Behind every block of three C13 outlets goes one cover; we need 120,000 a year. Datum: its front face, centre of the block.

Three outlet cores stand on it, 24 apart, each pushed with up to 50 N. It rests on two channel ledges 2.3 behind the datum, with inner edges 49 apart and walls 59 apart. The block is 85 long.

Per outlet, three contact tails pass through at (2, ±7) and (-2, 0), each 5 along x and 4 across. They hold bare 2.5 mm bars at y = ±7 and 0, centred 8.4 behind the datum. The cover must steady the bars, which are soldered in place. From 5.6 behind the datum, a liner limits the width to 31.5.

On either side of each outlet a hook 11.2 wide and 1.5 thick comes through, its outer face 23.0 off centre. Its 0.6 barb points outward and catches on the back. UL 94 V-0; two-part mould.

Iron soldering a few millimetres away rules out a soft plastic, so I use PBT-GF30 V0, injection moulded. The space between cores and ledges makes the plate 2.3 thick.

It is 76 × 57 and overlaps each ledge by 4 mm. Taking 24 mm of length per outlet, less the earth tail's window, a 50 N push at mid-span gives 50 × 49 / 4 over a section modulus of about 16 mm³, roughly 40 MPa. The material bears about 120, and the ribs are not counted.

Nine windows of 5.6 × 4.6 have a 0.5 funnel on the front, so that tails find their way in. Six more take the hooks, with 0.8 mm behind each for the barb to flex past.

Four ribs cross the back between and beside the outlets, 26 long, 7 high and 1.4 thick. Each has three open saddles, 2.8 wide, which seat the bars and keep them apart.

CAD program (FreeCAD, mm):

```python
"""Triple cover. z = 0 is the channel's front and +z points forward; the datum, the cover's front face, lies at z = -21.1."""

import math

import FreeCAD as App
import Part
from FreeCAD import Vector

MOUTH = 46.5  # width of the channel's front opening
BEZEL_H = 0.4
PLAY = 0.2
SIDE_PLAY = 0.5
RAMP = 0.7
SKIN, DRAFT, ROOT_R = 1.5, 0.6, 0.4
PLATE_W = MOUTH - 2 * SIDE_PLAY
C13_APART, C13_EARTH, C13_PITCH, C13_BEZEL, C13_LENGTH = 14, 4, 24, (28, 37), 37
C19_DEPTH = 20
C13_STRIP = 0.6
TAIL_W = 5
EYE_D = 2.8
COVER_W, COVER_T, RIB_T, RIB_L, RIB_H = 57, 2.3, 1.4, 26, 7
WINDOW_PLAY, FUNNEL = 0.6, 0.5
HOOK_TIP = 10.6
HOOK_LEAN = 0.25
BARB = 0.6
BASE = BEZEL_H - C19_DEPTH - SKIN  # cores and contacts stand here
CATCH = BASE - COVER_T
BAR_LEVEL = -29.5

BAR_Y = [C13_APART / 2, -C13_APART / 2, 0]
slots = [(C13_EARTH / 2, C13_APART / 2), (C13_EARTH / 2, -C13_APART / 2), (-C13_EARTH / 2, 0)]

count = 3
outlets = [(i - (count - 1) / 2) * C13_PITCH for i in range(count)]
module_length = C13_LENGTH + (count - 1) * C13_PITCH
thick = EYE_D + 2 * C13_STRIP


def block(x, y, length, width):
    """A block as thick as the cover, centred on x, y."""
    return Part.makeBox(length, width, COVER_T, Vector(x - length / 2, y - width / 2, CATCH))


lid = block(0, 0, C13_BEZEL[0] + (count - 1) * C13_PITCH, COVER_W)
lid = lid.makeFillet(2, [edge for edge in lid.Edges if edge.BoundBox.ZLength > COVER_T / 2])
lid = lid.makeChamfer(RAMP, [edge for edge in lid.Edges if abs(edge.CenterOfMass.z - CATCH) < 0.01])

windows = [
    block(at + x, y, TAIL_W + WINDOW_PLAY, thick + WINDOW_PLAY) for at in outlets for x, y in slots
]
lid = lid.cut(windows)
top = max(lid.Faces, key=lambda face: face.CenterOfMass.z)
rims = [edge for wire in top.Wires if not wire.isSame(top.OuterWire) for edge in wire.Edges]
lid = lid.makeChamfer(FUNNEL, rims)

hook_w = SKIN + BARB + PLAY
hook_y = PLATE_W / 2 + HOOK_LEAN - hook_w / 2
hooks = [block(at, side * hook_y, HOOK_TIP + 1, hook_w) for at in outlets for side in (1, -1)]
lid = lid.cut(hooks)

rib_x = [(i - count / 2) * C13_PITCH for i in range(count + 1)]
inset = RIB_H * math.tan(math.radians(DRAFT))
rib = Part.makeWedge(
    -RIB_T / 2, 0, -RIB_L / 2, -RIB_L / 2 + inset, -RIB_T / 2 + inset,
    RIB_T / 2, RIB_H, RIB_L / 2, RIB_L / 2 - inset, RIB_T / 2 - inset,
)
rib.rotate(Vector(0, 0, 0), Vector(1, 0, 0), -90)
ribs = [rib.translated(Vector(x, 0, CATCH)) for x in rib_x]


def at_root(edge):
    """Whether the edge is where a rib meets the plate."""
    c = edge.CenterOfMass
    return (
        abs(c.z - CATCH) < 0.01
        and abs(c.y) < RIB_L / 2 + 0.01
        and any(abs(c.x - x) < RIB_T / 2 + 0.01 for x in rib_x)
    )


lid = lid.multiFuse(ribs).removeSplitter()
lid = lid.makeFillet(ROOT_R, [edge for edge in lid.Edges if at_root(edge)])

bars = []
for y in BAR_Y:
    left = Vector(-module_length, y - EYE_D / 2, BAR_LEVEL)
    crown = Vector(-module_length, y, BAR_LEVEL + EYE_D / 2)
    right = Vector(-module_length, y + EYE_D / 2, BAR_LEVEL)
    down = Vector(0, 0, -RIB_H)
    eye = Part.Arc(left, crown, right).toShape()
    mouth = Part.makePolygon([right, right + down, left + down, left])
    profile = Part.Face(Part.Wire([eye] + mouth.Edges))
    bars.append(profile.extrude(Vector(2 * module_length, 0, 0)))

result = lid.cut(bars)
Part.show(result)
```
